A servo motor with ten rotor poles and twelve coils needs the sheet from which its 66 mm stator stack is built. About the motor's axis, the rotor is 77 mm across and the aluminium housing is bored to 122 mm; the stack must sit tight in it when cold. Each tooth takes 40 turns of 1.12 mm wire over 0.5 mm liners, laid by a needle that enters from the bore. End insulators plug in behind every tooth with 2 mm pegs at 54.9 mm radius, and three 3 mm pins at 58.5 mm radius, behind every fourth tooth, set the stack's angle. The rotor's field averages about 0.75 T over a tooth pitch and alternates at up to 333 Hz. The yearly need for 20,000 motors is 2,640,000 sheets.

Alternating flux calls for thin electrical steel, and millions of equal sheets for a progressive die that cuts slots, bore and blank. M400-50A at 0.5 mm gives 132 sheets a stack.

The bore is 78 mm, for a 0.5 mm running gap. A tooth pitch there is 20.4 mm, so a tooth 11 mm wide carries 0.75 x 20.4 / 11 = 1.4 T. Half of that flux turns each way into the ring behind, which needs 5.5 mm and has 5.65 behind the slots.

The slots open to the bore by 3 mm, which lets the needle in. A closed ring keeps the bore round without joints between teeth. The outside is 122.09 mm, 0.09 over the housing. Peg and pin holes are 2.1 and 3.05 mm and lie behind the teeth, where the ring is deepest. The slot's corners beside the teeth have a 0.4 mm radius.

The model, in FreeCAD:

```python
"""Stator lamination."""

import math
import FreeCAD as App
import Part
from FreeCAD import Vector

STATOR_FIT = 0.09
FRAME_BORE = 117  # as extruded, the stator's shoulder
SHEET_T = 0.5
STATOR_D, STATOR_BORE, TEETH = 122, 78, 12
TOOTH_W, SLOT_IN, SLOT_OUT, SLOT_MOUTH, SLOT_R = 11, 40.5, 53.5, 3, 0.4
PEG_HOLE = 2.1
PEG_AT = 54.9
STATOR_PIN_HOLE = 3.05

Z = Vector(0, 0, 1)


def polar(radius, angle):
    return radius * math.cos(math.radians(angle)), radius * math.sin(math.radians(angle))


def bolt_circle(pcd, first, count=4):
    return [polar(pcd / 2, first + k * 360 / count) for k in range(count)]


STATOR_PINS = bolt_circle(FRAME_BORE, 90, 3)


def slot_outline():
    """One slot with its mouth, centred on x, as corners (x, y, radius)."""
    half = 180 / TEETH
    turn = App.Rotation(Z, -half)
    tip = turn.multVec(Vector(SLOT_IN, TOOTH_W / 2, 0))
    root = turn.multVec(Vector(SLOT_OUT, TOOTH_W / 2, 0))
    neck = (SLOT_IN - SLOT_MOUTH / 2 * math.sin(math.radians(half))) / math.cos(math.radians(half))
    side = [(STATOR_BORE / 2 - 1, -SLOT_MOUTH / 2, 0), (neck, -SLOT_MOUTH / 2, SLOT_R), (tip.x, tip.y, SLOT_R), (root.x, root.y, SLOT_R)]
    return side + [(SLOT_OUT / math.cos(math.radians(half)), 0, 0)] + [(x, -y, r) for x, y, r in reversed(side)]


outline = slot_outline()
points = [Vector(x, y, 0) for x, y, r in outline]
slot = Part.Face(Part.makePolygon(points + points[:1])).extrude(Vector(0, 0, SHEET_T))
corners = [Vector(x, y, SHEET_T / 2) for x, y, r in outline if r]
slot = slot.makeFillet(SLOT_R, [e for e in slot.Edges if any(e.CenterOfMass.distanceToPoint(c) < 1e-3 for c in corners)])

sheet = Part.makeCylinder((STATOR_D + STATOR_FIT) / 2, SHEET_T)
# the bore's seam is turned into a slot mouth
bore = Part.makeCylinder(STATOR_BORE / 2, SHEET_T).rotated(Vector(0, 0, 0), Z, 180 / TEETH)
sheet = sheet.cut(bore)

slots = [slot.rotated(Vector(0, 0, 0), Z, 180 / TEETH + k * 360 / TEETH) for k in range(TEETH)]
pegs = [Part.makeCylinder(PEG_HOLE / 2, SHEET_T, Vector(x, y, 0)) for x, y in bolt_circle(2 * PEG_AT, 0, TEETH)]
pins = [Part.makeCylinder(STATOR_PIN_HOLE / 2, SHEET_T, Vector(x, y, 0)) for x, y in STATOR_PINS]
sheet = sheet.cut(slots + pegs + pins)

result = sheet
Part.show(result)
```
